In a robot's wrist, a pair of mitre gears (20° flanks, 45° cones) turns the tool. One gear rides in a bearing cartridge, and this part fills the gap between the cartridge's flange and the wrist body, which sets the gears' backlash. Measured from the wrist centre, the body's seat lies at 35.5 mm and the flange's back nominally at 36 mm; scatter makes the gap needed anything from 0.3 to 0.8 mm. The flange is 66 mm across in a 67 mm recess, held by six M3 screws on a 58 mm circle. Its 49.96 mm spigot enters a 50 mm bore, whose mouth opens at 45° to 54.2 mm and holds an O-ring of 1.5 mm cord that must be pressed down. Gear thrust stays below 20 N, there is grease inside and coolant mist outside, and 400 wrists are built a year.

The gap is known only once the gears are in, so this is a flat ring picked by thickness, 0.5 mm nominal. Moving the gear by 0.1 mm changes the backlash by 2 × tan 20° × sin 45° × 0.1 = 0.05 mm, so steps of 0.1 mm are fine enough.

It is laser cut from 304 shim stock. The stock brings the accurate thickness, one outline serves every thickness, and stainless needs no coating that would alter it.

The 50.4 mm bore clears the spigot by 0.2 mm all round. It also reaches 1.9 mm over the bore's open mouth, so the ring itself presses the O-ring into its cone. Outside the cone, 5.9 mm of flat land carries the clamping force. The 66 mm outside matches the flange and leaves 0.5 mm to the recess. Six 3.4 mm holes pass the screws, which also keep the ring in place.

CAD program (CadQuery, mm):

```python
"""Cartridge shim. z = 0 is the face that lies on the wrist body's seat, 35.5 mm from the wrist centre; z points away from the centre, toward the cartridge's flange."""

import cadquery as cq

CARTRIDGE_D = 50
BOLT_HOLE = 3.4
BOLT_PCD = 58
BOLT_COUNT = 6
SHIM = 0.5

result = (
    cq.Workplane("XY")
    .circle(66 / 2)
    .circle((CARTRIDGE_D + 0.4) / 2)
    .extrude(SHIM)
    .cut(
        cq.Workplane("XY")
        .polarArray(BOLT_PCD / 2, 0, 360, BOLT_COUNT)
        .circle(BOLT_HOLE / 2)
        .extrude(SHIM)
    )
)
```
